One shaft carries everything that turns in a 3,750 rpm servo motor. Positions are in mm behind the mounting face; minus is ahead of it.
- Pinion: 9 j6 from -20 to 0, against a shoulder at 0; key 3 x 3 x 8 centred at -10.5; retaining ring ahead of a 15 mm hub.
- Bearing 12 x 28 x 8 at 3.5 to 11.5, fixed both ways.
- Magnets of four poles, 18.2 mm inside diameter, at 25 to 74; a ring of 15 mm bore and 3 mm length pressed on at each end.
- Bearing 8 x 22 x 7 at 87.5 to 94.5.
- Brake: 10 mm passage from 96.3 to 115.5, then a hub of 7 mm bore at 116.2 to 125.2 with a 2 x 2 x 8 key, held both ways.
- Encoder plate at 149.5 to 153.5; the shaft passes through its 6.5 mm hole.
- Encoder hub, 6 mm bore, from 154.1; its set screws press at 156.4.
- Loads: 150 N radial at -10, 3.6 N m peak, 1.6 N m at the brake. 1,000 a year.

Magnets need iron under them, so the 18.2 mm core is part of the shaft; a separate sleeve would add a joint in the torque path. From the core the diameters fall both ways, and every piece slides on from its own end: 15, 12 and 9 mm to the front, 15, 8, 7 and 6 mm to the back.

C45 bar is turned from both ends, the keyways are milled, and the seats are ground between the 60° centres, so they share one axis.

The output keyway is the tightest place in torsion. Counting only the 7.2 mm under the key, 3.6 N m gives 49 N/mm², far below what C45 bears. Under the brake's key 5.8 mm remains, and 1.6 N m gives about 42 N/mm².

Circlip grooves hold pinion, front bearing and brake hub against their shoulders. The price of this layout is 71.5 mm of slim shaft behind the rear bearing, so the encoder must tolerate some run-out.

The part in CadQuery (millimetres):

```python
"""Rotor shaft. z is the depth behind the mounting face."""

import math
import cadquery as cq

FRONT_L = 25.5
STACK_L = 48
STACK_AT = FRONT_L
REAR_AT = STACK_AT + STACK_L
LIP_L = 3.5
REAR_ROOM_L = 14
FRONT_BEARING, REAR_BEARING = (12, 28, 8), (8, 22, 7)  # 6001-2RS and 608-2RS: bore, outside, width
FRONT_BEARING_AT, REAR_BEARING_AT = LIP_L, REAR_AT + REAR_ROOM_L
SEAT_TIGHT = 0.005
TIP_CLIP, BEARING_CLIP, HUB_CLIP = (8.6, 1, 1.4, 2.2, 1, 1.6), (11.5, 1, 1.8, 3.3, 1.7, 3.3), (6.7, 0.8, 1.4, 2.8, 1.2, 1.6)
CLIP_PLAY = 0.1
SHAFT_D, SHAFT_OUT, TIP_CLIP_AT = 9, 20, -16.2  # 9 j6 x 20
CENTRE_HOLE_D, OUTPUT_KEY_AT = 2.6, -10.5
CORE_D = 18.2
CAGE_T = 1
ROTOR_AT, ROTOR_END = STACK_AT - CAGE_T / 2, REAR_AT + CAGE_T / 2
RING_BORE = 15
RING_L = 3
PRESS = 0.04
FRONT_COLLAR_D, REAR_COLLAR_D, BRAKE_NECK_D, HUB_SEAT_D, ENCODER_SEAT_D = 14.5, 10.5, 7.8, 7, 6
ENCODER_SEAT_AT, SHAFT_END_AT, SLIP = 148, 166, 0.02
OUTPUT_KEY = (3, 8, 1.8)  # wide, long, depth
HUB_KEY = (2, 8, 1.2)
HUB_AT = 116.2
HUB_L = 9


def clip_groove(d, clip, z):
    return [(d, z), (clip[0], z), (clip[0], z + clip[1] + CLIP_PLAY), (d, z + clip[1] + CLIP_PLAY)]


def step_down(d, z, chamfer_size=0.3):
    return [(d, z - chamfer_size), (d - 2 * chamfer_size, z)]


def step_up(d, z, chamfer_size=0.3):
    return [(d - 2 * chamfer_size, z), (d, z + chamfer_size)]


BORE_CLIP_AT = FRONT_BEARING_AT + FRONT_BEARING[2]
FRONT_JOURNAL_D, REAR_JOURNAL_D, RING_SEAT_D = FRONT_BEARING[0] + SEAT_TIGHT, REAR_BEARING[0] + SEAT_TIGHT, RING_BORE + PRESS
SHAFT_FRONT = [*step_up(SHAFT_D, -SHAFT_OUT, 0.5), (SHAFT_D, 0), *step_up(FRONT_JOURNAL_D, 0), (FRONT_JOURNAL_D, BORE_CLIP_AT), *step_up(FRONT_COLLAR_D, BORE_CLIP_AT, 0.2),
               (FRONT_COLLAR_D, ROTOR_AT - RING_L - 1), (RING_SEAT_D, ROTOR_AT - RING_L), (RING_SEAT_D, ROTOR_AT), (CORE_D, ROTOR_AT)]
SHAFT_REAR = [(CORE_D, ROTOR_END), (RING_SEAT_D, ROTOR_END), *step_down(RING_SEAT_D, ROTOR_END + RING_L + 0.5), (REAR_COLLAR_D, ROTOR_END + RING_L + 0.5), *step_down(REAR_COLLAR_D, REAR_BEARING_AT, 0.2),
              (REAR_JOURNAL_D, REAR_BEARING_AT), (REAR_JOURNAL_D, REAR_BEARING_AT + REAR_BEARING[2]), (BRAKE_NECK_D, REAR_BEARING_AT + REAR_BEARING[2] + 1), (BRAKE_NECK_D, HUB_AT),
              (HUB_SEAT_D - SLIP, HUB_AT), *step_down(HUB_SEAT_D - SLIP, ENCODER_SEAT_AT, 0.1), (ENCODER_SEAT_D - SLIP, ENCODER_SEAT_AT), *step_down(ENCODER_SEAT_D - SLIP, SHAFT_END_AT)]
SHAFT_GROOVES = [(SHAFT_D, TIP_CLIP, TIP_CLIP_AT), (FRONT_JOURNAL_D, BEARING_CLIP, FRONT_BEARING_AT - BEARING_CLIP[1] - CLIP_PLAY), (HUB_SEAT_D, HUB_CLIP, HUB_AT + HUB_L)]
KEY_SEATS = [(OUTPUT_KEY, SHAFT_D, OUTPUT_KEY_AT), (HUB_KEY, HUB_SEAT_D - SLIP, HUB_AT + HUB_L / 2)]  # both toward -y
CENTRE_DEPTH = CENTRE_HOLE_D / 2 / math.tan(math.radians(30))  # 60 degree centres
FRONT_CENTRE = [(0, CENTRE_DEPTH - SHAFT_OUT), (CENTRE_HOLE_D, -SHAFT_OUT)]
REAR_CENTRE = [(CENTRE_HOLE_D, SHAFT_END_AT), (0, SHAFT_END_AT - CENTRE_DEPTH)]


def turned(outline):
    """The closed outline of diameters and depths, turned about the axis."""
    return cq.Workplane("XZ").polyline([(d / 2, z) for d, z in outline]).close().revolve(360, (0, 0), (0, 1))


def key_floor(depth, d, z):
    return cq.Plane(origin=(0, depth - d / 2, z), xDir=(0, 0, 1), normal=(0, -1, 0))


shaft = turned(FRONT_CENTRE + SHAFT_FRONT + SHAFT_REAR + REAR_CENTRE)
for d, clip, z in SHAFT_GROOVES:
    shaft = shaft.cut(turned(clip_groove(d + 1, clip, z)))
for (wide, long, depth), d, z in KEY_SEATS:
    shaft = shaft.cut(cq.Workplane(key_floor(depth, d, z)).slot2D(long, wide).extrude(wide))

result = shaft
```
